Each track frame of a 308 kg crawler hangs on the hull by two square tubes. This part joins the end of one tube to the hull's wall, and must let the frame be taken off.

Datum: the tube's axis at the wall; y along the hull, z up.

- Tube: 40 x 40 x 2 mm, square to the wall.
- Wall: four M8 threads behind it, at y = ±10, z = ±33.
- Load: 2 kN upwards, 118 mm out from the wall, on the more heavily loaded of a frame's two joints when the machine's whole weight comes on one track.
- Road wheels of 72 mm radius have their axes at y = ±84, z = -70. With the frame off the hull, they must slide off past this part, parallel to the tube.
- The wheels' faces are 17 mm from the wall.
- Wet cement and grit.
- 600 a year.

A flat plate does this: 8 mm S235, laser cut, tumbled, then welded to the tube and powder coated with the frame.

The load bends the joint by 2 kN × 118 mm = 236 N m. Over the 66 mm between the screw rows that is 3.6 kN a row. The lower row pulls, 13 mm outside the tube's face, so the plate sees 47 N m across its 50 mm width: 47,000 / 533 mm³ = 88 MPa.

The plate is 84 mm high, which leaves 4.5 mm of metal beyond the screw holes. A plain 50 x 84 rectangle would foul the wheels, since its lower corners lie 65 mm from their axes. So I taper the ends from 50 to 33 mm, and the wheels pass with 1 mm to spare. Both ends taper alike, so it fits either way up.

The screw holes are 9 mm. A 20 mm hole in the middle opens into the tube.

CAD program (CadQuery, mm):

```python
"""Outrigger foot. Its ends taper, so that the inner road wheels come off past it."""

import cadquery as cq

CLEAR = {3: 3.4, 4: 4.5, 5: 5.5, 6: 6.6, 8: 9, 12: 13}
FOOT_T = 8
FOOT_BOLTS = (20, 66)

half = [(16.5, -42), (25, -24), (25, 24), (16.5, 42)]
foot = (
    cq.Workplane("YZ")
    .polyline(half + [(-y, z) for y, z in reversed(half)])
    .close()
    .extrude(FOOT_T)
    .edges("|X exc (<Z or >Z)")
    .fillet(10)
    .edges("|X and (<Z or >Z)")
    .fillet(4)
)
foot = (
    foot.faces(">X")
    .workplane(origin=(0, 0, 0))
    .rarray(*FOOT_BOLTS, 2, 2)
    .hole(CLEAR[8])
)
foot = foot.faces(">X").workplane(origin=(0, 0, 0)).hole(20)

result = foot
```
